A motor drive's circuit board has six transistors that lose 11 W together. We need a piece that leads this heat into the motor's aluminium rear plate. 1,000 a year.

Datum: the motor axis and the rear plate's face, z = 0. The plate is 148 mm across, with M4 threads at x −59.5, y ±24. The board's underside is at z 27.6. The hot area spans x −65 to −33, y ±34. An insulating paste (4 W/mK) fills the gap to the board; it works from 0.8 to 1.6 mm thick.

Keep clear of these:
- a brake of 50 mm radius, up to z 15;
- an encoder board from z 20 to 21.6, cut away where x is below −53 and y within ±35;
- an encoder ring of 32 mm radius, which turns, from z 22.6 to 24.6;
- the motor socket's pins, at x −64 to −55, y ±13, which need 5 mm free below the board.

No electrical contact with the board is allowed.

The heat must go down past the brake and then reach inward over the encoder board, so the section is an L. Sawing it from 6061 bar of that section leaves little to mill. Sole and top are faced, because the paste only tolerates 0.8 mm of spread. At 26.4 mm high the block leaves the paste 1.2 mm, the middle of its range.

The leg is 11 mm thick, from x −65 to −54: 4 mm off the brake and 1 mm off the encoder board's cut-out. Over its 68 mm width, less the screw holes, it drops 11 × 0.0264 / (167 × 0.000716) = 2.4 K. The shelf reaches to x −33 and is 4 mm thick, which leaves 0.8 mm above the encoder board and 1 mm to the turning ring.

A pocket 4.5 mm deep gives the socket's pins 5.7 mm, and still 5.3 mm where the paste is at its thinnest; 4 mm would leave them 4.8 mm there, 0.2 short of their 5. The pocket also cuts through the shelf's root over 30 of the 68 mm, so the shelf's heat crosses to the leg on 38 mm. Reckoned with all 11 W from the shelf's middle, that drops about 11 × 0.0105 / (167 × 0.000152) = 4.6 K, which makes some 7 K for the whole block. Two M4 heads sink 7 mm, well below the paste.

The model, in OpenSCAD:

```openscad
// Heat block. Stands on the rear plate and reaches under the bridge's six transistors.

$fn = 96;
eps = 0.01;

CLEAR = 4.5;  // M4
CAP_HEAD = 7;  // ISO 4762, M4
BRAKE = 15;  // the brake's depth
BOARD_T = 1.6;
ENCODER_ROOM = 5;
SPACER = 6;

// heat block: back, front of the leg, tip of the shelf; the pad as squeezed
HEAT_X = [-65, -54, -33];
HEAT_W = 68;
HEAT_SHELF = 4;
HEAT_PAD = 1.2;

// room for the motor socket's pins, even over the thinnest paste
HEAT_NOTCH = [13, 30, 4.5];
NOTCH_R = 5;
HEAT_SCREWS = [[-59.5, -24], [-59.5, 24]];
HEAT_SINK = 7;

head_pocket = CAP_HEAD + 1;
HEAT_H = BRAKE + ENCODER_ROOM + BOARD_T + SPACER - HEAT_PAD;

module heat_section() {
    polygon([
        [HEAT_X[0], 0],
        [HEAT_X[1], 0],
        [HEAT_X[1], HEAT_H - HEAT_SHELF],
        [HEAT_X[2], HEAT_H - HEAT_SHELF],
        [HEAT_X[2], HEAT_H],
        [HEAT_X[0], HEAT_H]
    ]);
}

module heat_notch() {
    translate([HEAT_X[0], 0])
        offset(r = NOTCH_R)
            square([2 * (HEAT_NOTCH[0] - NOTCH_R), HEAT_NOTCH[1] - 2 * NOTCH_R], center = true);
}

difference() {
    rotate([90, 0, 0])
        linear_extrude(HEAT_W, center = true)
            heat_section();

    translate([0, 0, HEAT_H - HEAT_NOTCH[2]])
        linear_extrude(HEAT_NOTCH[2] + eps)
            heat_notch();

    for (p = HEAT_SCREWS) translate(p) {
        translate([0, 0, -eps])
            cylinder(d = CLEAR, h = HEAT_H + 2 * eps);
        translate([0, 0, HEAT_H - HEAT_SINK])
            cylinder(d = head_pocket, h = HEAT_SINK + eps);
    }
}
```
